Design the piston for a gripper cylinder with an oval bore, 48 x 36 mm with round ends. Measure heights from the cover's floor, on which the piston rests when down.

It must travel 14.28 mm. The upper stop is a 19 mm boss around the rod, its face at 19.28 mm; the cylinder's roof is at 22.78 mm. The bore begins at 3.6 mm, with a lead-in up to 4.1 mm; below it the piston dips into a well in the cover, 0.2 mm larger than the bore all round. The 12.92 mm steel rod ends at 4 mm when the piston is down and has an M6 thread 10 mm deep in its end. Air at up to 8 bar works on either side, pushing with 1,160 N or pulling with 1,055 N, and must get in at both stops.

Magnetic switches in the housing wall, 3 mm either side of the centre line on one flat side, have to sense the position. 1,500 a year.

A light part with a simple outline and no sliding steel partner: milled 6061-T6. It is 47.86 x 35.86 mm, 0.07 mm smaller than the bore all round, and 8 mm high.

A 20 mm dish in the top, 3 mm deep, receives the boss. Its floor is 5 mm up, so it meets the boss after exactly 14.28 mm, with 0.5 mm left under the roof for air. Below, a 20 mm foot 0.5 mm high does the same job on the cover.

The rod sits in a 13 mm seat 1 mm deeper than the dish, held by a countersunk M6 screw from below, its head sunk into the foot. The seal groove is 2.2 mm wide, starts 4.4 mm up, so that the ring stays above the bore's lead-in, and squeezes a 1.8 mm ring to 1.55 mm. Two 4 mm magnets lie in the top face beside the switches, 0.9 mm inside the groove's floor.

The model, in CadQuery:

```python
"""Piston."""

import cadquery as cq

LEAD_IN = 0.3
M6_CLEAR = 6.6
BORE_L, BORE_W, ROD_BORE_D = 48, 36, 13
PISTON_H = 8
PISTON_PLAY = 0.14
FOOT_D, FOOT_H = 20, 0.5
DISH_D, DISH_DEPTH, ROD_SEAT_DEPTH = 20, 3, 1
RING_GROOVE_Z = 4.4
RING_GROOVE_W = 2.2
RING_GLAND = 1.55
MAGNET_H = 3
MAGNET_Y = 13.5
MAGNET_SEAT_D = 4.1
PISTON_SINK_D = 14
SLOT_X = 3
MAGNET_HOLES = [(side * SLOT_X, MAGNET_Y) for side in (-1, 1)]


def oval(z, grow=0.0):
    """The cylinder's outline at height z, grown all round."""
    return cq.Workplane("XY", origin=(0, 0, z)).slot2D(BORE_L + 2 * grow, BORE_W + 2 * grow)


piston = oval(FOOT_H, -PISTON_PLAY / 2).extrude(PISTON_H - FOOT_H).faces("|Z").edges().chamfer(LEAD_IN)

ring_groove = oval(RING_GROOVE_Z).extrude(RING_GROOVE_W).cut(
    oval(RING_GROOVE_Z, -RING_GLAND).extrude(RING_GROOVE_W)
)
piston = piston.cut(ring_groove)

# the foot stops on the cover and lets the air under the piston
piston = piston.union(cq.Workplane("XY").circle(FOOT_D / 2).extrude(FOOT_H))

piston = (
    piston.faces(">Z").workplane(origin=(0, 0, PISTON_H))
    .cboreHole(ROD_BORE_D, DISH_D, DISH_DEPTH, depth=DISH_DEPTH + ROD_SEAT_DEPTH)
    .faces(">Z").edges(cq.selectors.RadiusNthSelector(0)).chamfer(LEAD_IN)
)
piston = piston.faces("<Z").workplane(origin=(0, 0, 0)).cskHole(M6_CLEAR, PISTON_SINK_D, 90)
piston = (
    piston.faces(">Z").workplane(origin=(0, 0, PISTON_H))
    .pushPoints(MAGNET_HOLES)
    .hole(MAGNET_SEAT_D, MAGNET_H)
)

result = piston
```
